Fingers must not be drawn in under the powered rollers of a tray lane. Fill the space between the steel deck and the rollers so that no more than 5 mm stays open. The rollers' undersides are 9 mm above the deck.

Datum is the vehicle's centre, on the deck. The lane is free from x = −493 to 540 and from y = 51 to 617. Standing in it are:

- a stop with its motor: x = −18.5 to 48.5, y = 296 to 374; the motor's barrel goes on toward +y, 8.5 mm above the deck;
- 20 mm washers at (−414, 350) and (444, 350);
- a 27 mm grommet at (−13, 495);
- an M6 nut and bolt at (15, 605).

M4 threads in the deck wait at x = −455, −90 and 485, y = 90 and 570; their screws sit on 9 mm washers and are only snug, so that the part can slide. The hall warms from 20 to 40 °C, and the part must not rise into the rollers. Coolant drips. 60 a year.

A 5 mm polypropylene sheet leaves 4 mm under the rollers and 3.5 mm under the motor's barrel. It shrugs off coolant and needs no coating. It is laser-cut flat, about 1,012 by 562 mm, and stays 2 mm off the stop, the rail and the guard beside it.

Polypropylene grows about 0.15 mm per metre and degree. Held at both ends, a sheet this long would bow up into the rollers when warm. So only one screw, at (−90, 90), locates it, in a 5.5 mm hole. The other five pass through slots of 5.5 × 10 mm, which point at that hole and let an M4 screw shift 3 mm either way. The farthest is 749 mm away, where 20 degrees give 2.25 mm; that leaves 0.75 mm for the scatter of the threads.

The slots point there because the sheet grows across the lane too. Its two rows of screws are 480 mm apart, where 20 degrees give 1.44 mm. Round holes at both middle screws and end slots along the lane, all 5.5 mm wide, would leave 1.5 mm in all. That is next to nothing for the scatter of the threads, and a mere 0.1 mm too much would bow the sheet up by about 4 mm, into the rollers. Holes and slots 7 mm wide in one row would give play enough, but not suit the washers. A screw can stand 1.5 mm off the middle of a 7 mm slot, with the far edge 5 mm away; a 9 mm washer reaches only 4.5 mm, and could tip in and hold the sheet fast. Across a 5.5 mm slot the far edge is at most 3.5 mm away.

A 71 × 82 mm window clears the stop and its motor. Holes of 24 mm pass the washers and one of 32 mm the grommet. A notch in the outer edge leaves the M6 nut free.

CAD program (build123d, mm):

```python
"""Rear liner."""

from build123d import *

BOTH = (1, -1)
WIDE = {4: 5.5, 5: 7.0, 6: 9.0}  # holes that take up a weldment's scatter


def grid(us, vs):
    return [(u, v) for u in us for v in vs]


BODY_L = 1400
MID_POST_Y, TOP_BEAM_Y = -140, 350
TOP_BEAMS_Y = (-TOP_BEAM_Y, MID_POST_Y, TOP_BEAM_Y)
DECK_TUBE_W = 30
DECK_OFF = 15
LANE_RAIL_L = 536
LANE_RAIL_T = 12
SECTION_GAP = 8
OUTER_RAIL_Y, INNER_RAIL_Y = (BODY_L - DECK_TUBE_W) / 2, 45
SECTIONS_X = [DECK_OFF + s * (LANE_RAIL_L + SECTION_GAP) / 2 for s in BOTH]
CHAIN_PITCH = 9.525
ROLLER_D = 48
ROLLER_PITCH = 11 * CHAIN_PITCH
ROLLERS_X = [k * ROLLER_PITCH for k in range(-2, 3)]
RAIL_BOLTS_X = (-1.5 * ROLLER_PITCH, 1.5 * ROLLER_PITCH)
BEARERS_X = (SECTIONS_X[0] + RAIL_BOLTS_X[1], SECTIONS_X[1] + RAIL_BOLTS_X[0])
ROLLER_Y = INNER_RAIL_Y + LANE_RAIL_T / 2
MOTOR_BEAM_Y = 605
GUARD_W = 68
STRIP_T = 12
BLOCK_W = 130
LANE_Y = (BLOCK_W / 2 + OUTER_RAIL_Y - GUARD_W - STRIP_T) / 2
STOPS_X = (-507, 34.5)
STOP_FACES = (-18, 14)
STOP_HOUSING_L = 78
STOP_LEADS_X, STOP_LEADS_Y = (-515, -13), [s * LANE_Y + 160 for s in BOTH]
LINER_T = 5
LINER_SCREWS_X = (-455, -90, 485)
LINER_SCREWS_Y = (90, 570)
LINER_SLOT_L = 10
LEAD_HOLE = 25


def round_holes(points, d):
    """Holes in the sketch at hand."""
    with Locations(*points):
        Circle(d / 2, mode=Mode.SUBTRACT)


def opening(centre, w, h, r=3):
    with Locations(centre):
        RectangleRounded(w, h, r, mode=Mode.SUBTRACT)


DECK_BOLTS = grid(BEARERS_X, TOP_BEAMS_Y)


def liner_screws(s, rows=LINER_SCREWS_X):
    return grid(rows, [s * y for y in LINER_SCREWS_Y])


s = 1

# Raises a lane's floor to 4 under its rollers, so that they draw no finger in
(x0, x1), (y0, y1) = (STOPS_X[0] + STOP_FACES[1] + 2, SECTIONS_X[0] + ROLLERS_X[-1] + ROLLER_D / 2), (ROLLER_Y + 2, OUTER_RAIL_Y - GUARD_W - 2)
lead = (STOP_LEADS_X[1], STOP_LEADS_Y[s < 0])
fixed = (LINER_SCREWS_X[1], s * LINER_SCREWS_Y[0])  # the one screw that locates the sheet
with BuildPart() as liner:
    with BuildSketch():
        with Locations(((x0 + x1) / 2, s * (y0 + y1) / 2)):
            RectangleRounded(x1 - x0, y1 - y0, 3)
        opening((DECK_OFF, s * LANE_Y), 2 * (STOPS_X[1] + STOP_FACES[1] + 2 - DECK_OFF), STOP_HOUSING_L + 4)
        opening((DECK_OFF, s * y1), 30, 2 * (y1 - MOTOR_BEAM_Y) + 30)
        round_holes([(x, y) for x, y in DECK_BOLTS if s * y > 0], 24)
        round_holes([lead], LEAD_HOLE + 7)
        round_holes([fixed], WIDE[4])
        for screw in liner_screws(s):
            if screw != fixed:  # the other slots point at it, the way the sheet grows
                angle = s * Vector(1, 0, 0).get_angle(Vector(screw) - Vector(fixed))
                with Locations(screw):
                    SlotOverall(LINER_SLOT_L, WIDE[4], rotation=angle, mode=Mode.SUBTRACT)
    extrude(amount=LINER_T)

result = liner.part
```
